- Closes the rear of a servo motor over its optical encoder and keeps dust out. 1,500 a year, air up to 40 °C, motor warm.
- Datum: the motor's rear face, 38 mm across; depths run rearward.
- An O-ring, 30 mm outside when free, sits on a 29 mm housing 1.5 mm deep. It needs 0.2 mm of squeeze from a 29.6 mm bore.
- Circuit board: 28 mm across, 11.8 to 12.8 mm deep. Above it are its plug and a loose turn of wires, which reaches 25.7 mm deep.
- Two M2 tapped posts end 22.8 mm deep, on a 23.6 mm circle at 45° and 225°: upper left and lower right, seen from behind.
- A 4 mm cable leaves straight down, 21 mm deep, through a grommet for a 6 mm hole.
- Room: 40 mm deep. Screw heads, 4 mm across, must not stand out behind.

A closed cup with a side hole and sunk screws, 1,500 times a year, is a moulding. Glass-filled PBT stays stiff when the motor is warm.

The wall is 1.2 mm, which makes the outside 32 mm at the rim. It narrows to 31.3 mm at the end, and that taper is the draft. A short cone inside the rim leads it over the O-ring without cutting it. The rim stops 0.2 mm short of the motor, so the posts alone set how far it goes on.

The wires need 25.7 mm of depth, so with its end wall the cover is 27 mm deep. The posts end earlier, at 22.8 mm. Two recesses, 3 mm deep and open to the side, bring the wall down to them and hide the M2 heads. Being open, they pull straight out of the mould.

The mould parts at the rim. Only the 6 mm grommet hole lies across the pull, and a side pin forms it.

The model, in CadQuery:

```python
"""Encoder cover. z = 0 is the motor's rear face and z points forward, so depths are negative. y points up, and angles run from x towards y.
Names ending in _AT are stations from the front of the gear housing ahead of the motor; the motor's rear face, ENCODER_AT, is at -100 there."""

import math
import cadquery as cq

CLEARANCE = {2: 2.2, 2.5: 2.7, 4: 4.5}  # ISO 273 holes
PAN_SCREW = 2
HOUSING_L = 46
GASKET_GAP = 0.5
ADAPTER_L = 7
ADAPTER_AT = -HOUSING_L - GASKET_GAP
FLANGE_T = 4
CAN_L = 22
BELL_L = 20.5
FLANGE_AT = ADAPTER_AT - ADAPTER_L
CAN_AT = FLANGE_AT - FLANGE_T
BELL_AT = CAN_AT - CAN_L
ENCODER_AT = BELL_AT - BELL_L
OUTLET_ANGLE = 270
DRAFT = 1
ROOT_R = 0.3
POST_PCD = 23.6
POST_ANGLE = 45
COVER_D, COVER_END_D, COVER_L, COVER_R = 32, 31.3, 27, 3
COVER_RECESS_W, COVER_RECESS_DEPTH = 5.4, 3
COVER_WALL, COVER_GAP, COVER_LEAD = 1.2, 0.2, 0.4  # the rim rides on an O-ring round the sensor housing's foot, which shuts out dust
GROMMET_AT = -121
GROMMET_HOLE = 6


def radial(angle, z, radius):
    """A plane that faces outward at that angle, with its x along the axis."""
    out = cq.Vector(math.cos(math.radians(angle)), math.sin(math.radians(angle)), 0)
    return cq.Plane(origin=out * radius + cq.Vector(0, 0, z), xDir=(0, 0, 1), normal=out)


def screw_recesses(inset):
    """The two recesses in the cover's end, open to the side."""
    across = (math.cos(math.radians(POST_ANGLE)), math.sin(math.radians(POST_ANGLE)), 0)
    floor = cq.Plane(origin=(0, 0, COVER_RECESS_DEPTH + inset - COVER_L), xDir=across, normal=(0, 0, -1))
    width = COVER_RECESS_W + 2 * inset
    return (
        cq.Workplane(floor)
        .pushPoints([(COVER_D / 2, 0), (-COVER_D / 2, 0)])
        .slot2D(COVER_D - POST_PCD + width, width)
        .extrude(COVER_RECESS_DEPTH + 1, taper=-DRAFT)
        .faces(">Z")
        .edges()
        .fillet(ROOT_R + inset)
    )


def cover_body(inset):
    return (
        cq.Workplane("XZ")
        .polyline([(0, -COVER_GAP), (0, inset - COVER_L), (COVER_END_D / 2 - inset, inset - COVER_L), (COVER_D / 2 - inset, -COVER_GAP)])
        .close()
        .revolve(360, (0, 0, 0), (0, 1, 0))
        .faces("<Z")
        .edges()
        .fillet(COVER_R - inset)
        .cut(screw_recesses(inset))
    )


def cover_room():
    """The inside, with the lead-in for the O-ring."""
    mouth = COVER_D / 2 - COVER_WALL + COVER_LEAD
    lead_in = cq.Solid.makeCone(mouth - 2 * COVER_LEAD, mouth, 3 * COVER_LEAD, pnt=cq.Vector(0, 0, -COVER_GAP - 3 * COVER_LEAD))
    return cover_body(COVER_WALL).union(cq.Workplane(obj=lead_in))


screw_holes = (
    cq.Workplane("XY")
    .polarArray(POST_PCD / 2, POST_ANGLE, 360, 2)
    .circle(CLEARANCE[PAN_SCREW] / 2 + 0.1)
    .extrude(-COVER_L)
)
grommet_hole = (
    cq.Workplane(radial(OUTLET_ANGLE, GROMMET_AT - ENCODER_AT, COVER_D / 2))
    .circle(GROMMET_HOLE / 2)
    .extrude(-(2 * COVER_WALL + 1))
)

cover = cover_body(0).cut(cover_room()).cut(screw_holes).cut(grommet_hole)

result = cover
```
